The hollow of a die-cast zinc thumbturn opens toward the room and has to be closed for good.

- The seat is an oval, 28.4 × 14.4 mm at the mouth, narrowing inward at 1° a side.
- It is 7 mm deep and ends on a ledge about 1 mm wide, round an opening of 26 × 12.2 mm.
- The outer face must finish flush, and no joint may show after the two are buffed and nickel plated together.
- Nothing else holds it, and fingers will pick at its edge.
- Nothing may reach deeper than the ledge.
- Keep it light: the lock is already over its target mass.
- 100,000 a year.

A joint disappears under plating only if both sides buff and plate alike, so the cover is cast in the same zinc as the thumbturn.

A flat lid would have little to grip with. I make a cup that uses the full 7 mm of the seat and follows its 1° taper, 0.08 mm larger than the seat across both axes. A taper that slight holds by friction once pressed home. The rim lands on the ledge just as the face comes flush.

The floor is 1.2 mm thick. The side walls go from about 1.5 mm at the floor to 1.1 mm at the rim, so the core draws out freely. A 0.8 mm radius inside joins floor and wall. The open cup keeps the weight down, and the die needs no slides.

CAD program (CadQuery, mm):

```python
"""Cover. A cup that closes the thumbturn's hollow."""

from math import radians, tan
import cadquery as cq

EDGE = 0.3  # the cup's hollow is narrower by this on each side at the floor than at the rim
DRAFT = 1
NECK_BLEND = 0.8
COVER_W, COVER_H, COVER_L, COVER_T, COVER_TIGHT = 28.4, 14.4, 7, 1.2, 0.08  # a cup, pressed in flush on its taper


def oval_loft(x, length, start, end):
    """A body about X between two ellipses, from x on: width and height of each."""
    return (
        cq.Workplane("YZ", origin=(x, 0, 0))
        .ellipse(start[0] / 2, start[1] / 2)
        .workplane(offset=length)
        .ellipse(end[0] / 2, end[1] / 2)
        .loft(ruled=True)
    )


def oval_taper(x, length, width, height):
    """An oval that narrows by the draft, from x on."""
    lean = 2 * tan(radians(DRAFT)) * length
    return oval_loft(x, length, (width, height), (width - lean, height - lean))


width, height = COVER_W - 2 * COVER_T, COVER_H - 2 * COVER_T
hollow = oval_loft(COVER_T, COVER_L - COVER_T, (width - 2 * EDGE, height - 2 * EDGE), (width, height))
cover = (
    oval_taper(0, COVER_L, COVER_W + COVER_TIGHT, COVER_H + COVER_TIGHT)
    .cut(hollow)
    .faces("<X[1]")
    .edges()
    .fillet(NECK_BLEND)
)

result = cover
```
